On the left cheek of the wrist, a disc spring presses a tapered roller bearing home. This part closes the bore and holds the spring down.

Datum is the machined face of the cheek, round the Ø55 bore. The face is about 78 mm across and has six M4 threads on Ø65. The spring is 50 × 25.4 × 1.5 mm, and its seat lies 2 mm below the face. Held at a height of 2 mm it gives the 2.4 kN that we need, with its inner edge toward you. The last 1.5 mm of the bore round it is free.

Oil stands behind the part and coolant mist in front. Nothing moves against it but the spring as it settles. It sits far out on the arm, so spare the weight. We build 1,500 robots a year, with one each.

The spring needs 2 mm and its seat lies 2 mm below the face, so the inner surface of the cover must be level with the cheek's face. A flat disc does that without any fitting.

It is turned from 6061-T6 for low weight, Ø76 and 5 mm thick. The spring presses on a ring of Ø25.4 while the screws hold at Ø65. As a simply supported disc it bears about 70 MPa, under a third of this alloy's yield. Each of the six M4 screws takes 2,400 / 6 = 400 N.

A rim 1.5 mm high enters the Ø55 bore with less than 0.1 mm of play and centres the cover. Its inside is Ø50.6, so it also keeps the Ø50 spring in the middle. It doesn't bring it there: the free spring is 3.1 mm high, so its outer edge lies 3.1 - 1.5 = 1.6 mm under the cover, out of the rim's reach, and the bore leaves it 2.5 mm all round. The fitter must set the spring central within 0.5 mm and hold it with grease, or the rim lands on its edge and the cover doesn't close.

The joint is metal to metal with liquid sealant, since a gasket would change the spring's height. Paint protects the outside.

The part in FreeCAD (millimetres):

```python
"""Spring cover. z runs outward from the wrist's centre; the cheek's face lies at z = 77."""

import FreeCAD as App
import Part
from FreeCAD import Vector
from math import cos, radians, sin

Z = Vector(0, 0, 1)


def polar(r, angle):
    return r * cos(radians(angle)), r * sin(radians(angle))


def ring(d, count, first=0):
    return [polar(d / 2, first + 360 * k / count) for k in range(count)]


LEAD_IN = 0.5
CLEAR = {3: 3.4, 4: 4.5, 5: 5.5, 6: 6.6, 8: 9, 10: 11, 16: 18.5}
SLIP = 0.04
BOSS_OUT = 82
CUP_BACK = 72
TILT_SPRING, SPRING_RING, SPRING_FITTED = (50, 25.4, 1.5, 3.1), 3, 2  # the spring's diameters, thickness and free height
SPRING_COVER_Y, SPRING_BOSS_R, SPRING_COVER_SCREWS = CUP_BACK + SPRING_RING + SPRING_FITTED, 39, ring(65, 6, 30)
# Turned steps (diameter, z0, z1), outside and inside; a diameter of 0 where the piece is solid
SPRING_COVER = ([(55 - 2 * SLIP, SPRING_COVER_Y - 1.5, SPRING_COVER_Y), (2 * SPRING_BOSS_R - 2, SPRING_COVER_Y, BOSS_OUT)],
                [(TILT_SPRING[0] + 0.6, SPRING_COVER_Y - 1.5, SPRING_COVER_Y), (0, SPRING_COVER_Y, BOSS_OUT)])


def spun(profile):
    """A revolve of corners (radius, height) about the z axis."""
    points = [Vector(r, 0, z) for r, z in profile]
    face = Part.Face(Part.makePolygon(points + points[:1]))
    return face.revolve(Vector(0, 0, 0), Z, 360)


def contour(steps, inside=False):
    """Corners (radius, z) along turned steps, with a lead-in chamfer on each standing edge."""
    sign, points = -1 if inside else 1, []
    for k, (d, z0, z1) in enumerate(steps):
        rises = [sign * (d - steps[j][0]) / 2 if 0 <= j < len(steps) else 9 for j in (k - 1, k + 1)]
        first, last = [min(LEAD_IN, 0.4 * rise, 0.3 * (z1 - z0)) if d and rise > 0.2 else 0 for rise in rises]
        if first:
            points.append((d / 2 - sign * first, z0))
        points += [(d / 2, z0 + first), (d / 2, z1 - last)]
        if last:
            points.append((d / 2 - sign * last, z1))
    return points


def turned(outside, inside):
    return spun(contour(outside) + contour(inside, True)[::-1])


def screw_hole(x, y, d, depth):
    """A hole down from the outer face, with 1 mm of cutter above it."""
    return Part.makeCylinder(d / 2, depth + 1, Vector(x, y, BOSS_OUT - depth), Z)


SPRING_COVER_HOLES = [screw_hole(x, y, CLEAR[4], BOSS_OUT - SPRING_COVER_Y + 1) for x, y in SPRING_COVER_SCREWS]
blank = turned(*SPRING_COVER)
piece = blank.cut(Part.makeCompound(SPRING_COVER_HOLES))

result = piece
Part.show(result)
```
